40,000 of these a year go on the undriven wheels of a toy car that has no steering: in a turn they are dragged sideways, and their friction must stay under 0.9 of that of the soft driven tyres. The rim is 31.0 mm across and 21 mm wide, with a groove 28.8 mm across between 8.2 and 13.8 mm from its inner edge. The car's lowest edge hangs 10.5 mm below the axle and should pass a 6 mm carpet edge, while the next wheel's tread is 32 mm from the axle. The tyre bears 0.9 N when running and 36 N when a child leans on the car.

It has to slide, so I want a hard, tough skin that wears slowly: TPU of 95 Shore A, injection moulded.

The carpet edge asks for a radius of at least 16.5 mm. I take 18.1, which leaves 7.6 mm under the car and 14 mm to the next wheel.

Hard TPU stretches unwillingly, and that shapes the inside. The bore is 2% under the rim's size, 30.4 mm against 31.0, which holds it without glue. The bead is only 0.5 mm high, although the groove would take 1.1, because the whole bead has to climb over the rim's edge when the tyre is pushed on, and must also come off the mould's core.

The band is 2.1 mm thick under the tread and 20.6 mm wide, inside the rim's edges. Its 28 cross ribs are about 1.5 mm wide and 0.8 high, and run straight across so that the mould opens along the axis.

The model, in CadQuery:

```python
"""Front tyre."""

import math

import cadquery as cq

LEAD = 0.3
FRONT_RIM_R = 15.5
FRONT_WELL, FRONT_BEAD_R = (14.4, 8.2, 13.8), 15  # the hard front tyre has a low bead
FRONT_TYRE_R, FRONT_TYRE_W, FRONT_RIBS = 18.1, 20.6, 28
TREAD_W = 1.5
TREAD_H = 0.8
TYRE_FROM = 0.2
TYRE_STRETCH = 0.02  # the bore is moulded this share smaller than the rim


def tyre(radius, width, ribs, rim_r, bead_r, well_from, well_to):
    """A ribbed band, with a bead inside that sits in the rim's well."""
    bore, bead, root = rim_r * (1 - TYRE_STRETCH), bead_r * (1 - TYRE_STRETCH), radius - TREAD_H
    foot = (TREAD_W + 0.5) / 2
    tip = foot - 2 * TREAD_H / math.tan(math.radians(80))
    rib = (
        cq.Workplane("XY")
        .polyline([(-TREAD_H, -foot), (TREAD_H, -tip), (TREAD_H, tip), (-TREAD_H, foot)])
        .close()
        .extrude(width)
        .val()
    )
    inside = (
        cq.Workplane("XZ")
        .polyline([(0, 0), (bore, 0), (bore, well_from - LEAD), (bead, well_from + LEAD), (bead, well_to - LEAD), (bore, well_to + LEAD), (bore, width + 1), (0, width + 1)])
        .close()
        .revolve(360, (0, 0, 0), (0, 1, 0))
    )
    return (
        cq.Workplane("XY", origin=(0, 0, TYRE_FROM))
        .circle(root)
        .extrude(width)
        .polarArray(root, 0, 360, ribs)
        .eachpoint(lambda loc: rib.moved(loc), combine=True)
        .cut(inside)
    )


result = tyre(FRONT_TYRE_R, FRONT_TYRE_W, FRONT_RIBS, FRONT_RIM_R, FRONT_BEAD_R, *FRONT_WELL[1:])
```
